Design one leg of a walking toy crab. A crank moves its lower part in a circle, a fixed pin guides it higher up, and its top pulls a link that works a claw. Heights are from the crank pin along the leg; depths are from a plane 0.3 mm in front of the crank.

- Crank pin: 3.0 mm, throw 5.2 mm, with a 4.9 mm head at depth 5.4.
- Guide pin: 3.0 mm, 15.2 mm above the crank axle. Its oval bulb, 3.8 mm wide, fills depths 3.7 to 5.2 and must keep the leg on.
- Link pin: 3.15 mm in the leg, height 30. It enters from the front and snaps in with a 3.8 mm bulb at depths 0.2 to 1.7.
- The link's back is at depth 5.5.
- The heel stands 11 to 14 mm below the crank pin.
- A foot points outward, to the right seen from the front, for the crab's look, and takes kit pins.
- Worst load: 1.2 N at the crank pin.
- 200,000 a year.

The leg is one flat ABS moulding, 5.2 mm thick, which leaves 0.2 mm under the crank pin's head and 0.3 mm behind the link.

As the crank turns, the guide pin moves between 15.2 − 5.2 = 10.0 and 15.2 + 5.2 = 20.4 mm from the crank pin. The slot's end centres are at 6.8 and 22.0 mm, so the pin never strikes an end. The slot is 3.2 mm wide and opens to 4.2 mm for the front 1.7 mm. The guide pin's bulb hooks over that step and slides along it.

The link pin comes from the front, so its hole is counterbored from the back instead, 1.7 mm deep, where the bulb opens.

The heel ends 12.6 mm below the crank pin. The foot reaches 24 mm and has a stepped slot for kit pins. A half-thickness tab stands beside the top.

At 1.2 N the 7.2 mm width is ample, and handling matters more. The armpits have 1.5 mm radii, and the thick parts are cored from the back.

The part in CadQuery (millimetres):

```python
"""Front right leg."""

import cadquery as cq

THICK = 5.2  # legs, links, jaws, cranks, side plates and U-frames
HOLE = 3.2
MOUTH, MOUTH_DEPTH = 4.2, 1.7  # counterbore that takes a barb
DRAFT, DEEP_DRAFT = 1.0, 0.6
EDGE_R = 0.4
LEG_WIDTH, LEG_LOW, LEG_HIGH, LEG_END, LEG_CORNER = 7.2, 9.0, 30.0, 3.6, 0.8
LEG_SLOT = (6.8, 22.0)
FOOT_LENGTH, FOOT_WIDTH, FOOT_SLOT = 24.0, 6.6, (9.0, 20.4)


def level(z):
    return cq.Workplane("XY", origin=(0, 0, z))


def pin_holes(part, places, mouth_depth=MOUTH_DEPTH):
    """The kit's counterbored holes, through a flat piece."""
    top = part.faces(">Z").workplane(origin=(0, 0, THICK))
    return top.pushPoints(places).cboreHole(HOLE, MOUTH, mouth_depth)


def pivot_holes(part, places):
    """The same, counterbored from the back for the barb of a head pin"""
    top = part.faces(">Z").workplane(origin=(0, 0, THICK))
    part = top.pushPoints(places).cskHole(HOLE, HOLE + 0.6, 90)
    return part.cut(level(0).pushPoints(places).circle(MOUTH / 2).extrude(MOUTH_DEPTH))


hand = 1
tab = True

outline = (
    cq.Sketch()
    .push([(0, (LEG_HIGH - LEG_LOW) / 2)])
    .rect(LEG_WIDTH, LEG_HIGH + LEG_LOW + 2 * LEG_END)
    .reset()
    .push([(hand * FOOT_LENGTH / 2, 0)])
    .rect(FOOT_LENGTH, FOOT_WIDTH)
    .reset()
    .clean()
    .vertices("<X or >X or <Y or >Y")
    .fillet(LEG_CORNER)
    .reset()
)
armpits = cq.selectors.BoxSelector((-LEG_WIDTH, -FOOT_WIDTH, -1), (LEG_WIDTH, FOOT_WIDTH, 1))
outline = outline.vertices(armpits).fillet(1.5).reset()

limb = level(0).placeSketch(outline).extrude(THICK, taper=DRAFT)
limb = limb.faces(">Z").edges().fillet(EDGE_R)

if tab:
    shape = [(3.0, LEG_HIGH - 7.5), (5.4, LEG_HIGH - 6.0), (5.4, LEG_HIGH + 1.0), (3.0, LEG_HIGH + 2.0)]
    limb = limb.union(
        level(0).polyline([(hand * x, y) for x, y in shape]).close().extrude(THICK / 2, taper=DRAFT)
    )

# Stepped slots for the guide pin and in the foot
for width, floor, depth in ((HOLE, 0, THICK), (MOUTH, THICK - MOUTH_DEPTH, MOUTH_DEPTH)):
    limb = limb.cut(
        level(floor)
        .moveTo(0, sum(LEG_SLOT) / 2)
        .slot2D(LEG_SLOT[1] - LEG_SLOT[0] + width, width, 90)
        .moveTo(hand * sum(FOOT_SLOT) / 2, 0)
        .slot2D(FOOT_SLOT[1] - FOOT_SLOT[0] + width, width)
        .extrude(depth, taper=-DEEP_DRAFT)
    )

limb = pin_holes(limb, [(0, -LEG_LOW), (0, 0)])
limb = (pivot_holes if tab else pin_holes)(limb, [(0, LEG_HIGH)])

# Coring, from the back
limb = limb.cut(
    level(0)
    .moveTo(0, -LEG_LOW / 2)
    .rect(LEG_WIDTH - 2.6, 2.6)
    .moveTo(0, LEG_HIGH - 4.5)
    .rect(LEG_WIDTH - 2.6, 2.0)
    .moveTo(hand * 4.5, 0)
    .rect(2.6, FOOT_WIDTH - 2.6)
    .extrude(THICK - MOUTH_DEPTH - 0.2, taper=DRAFT)
)

result = limb
```
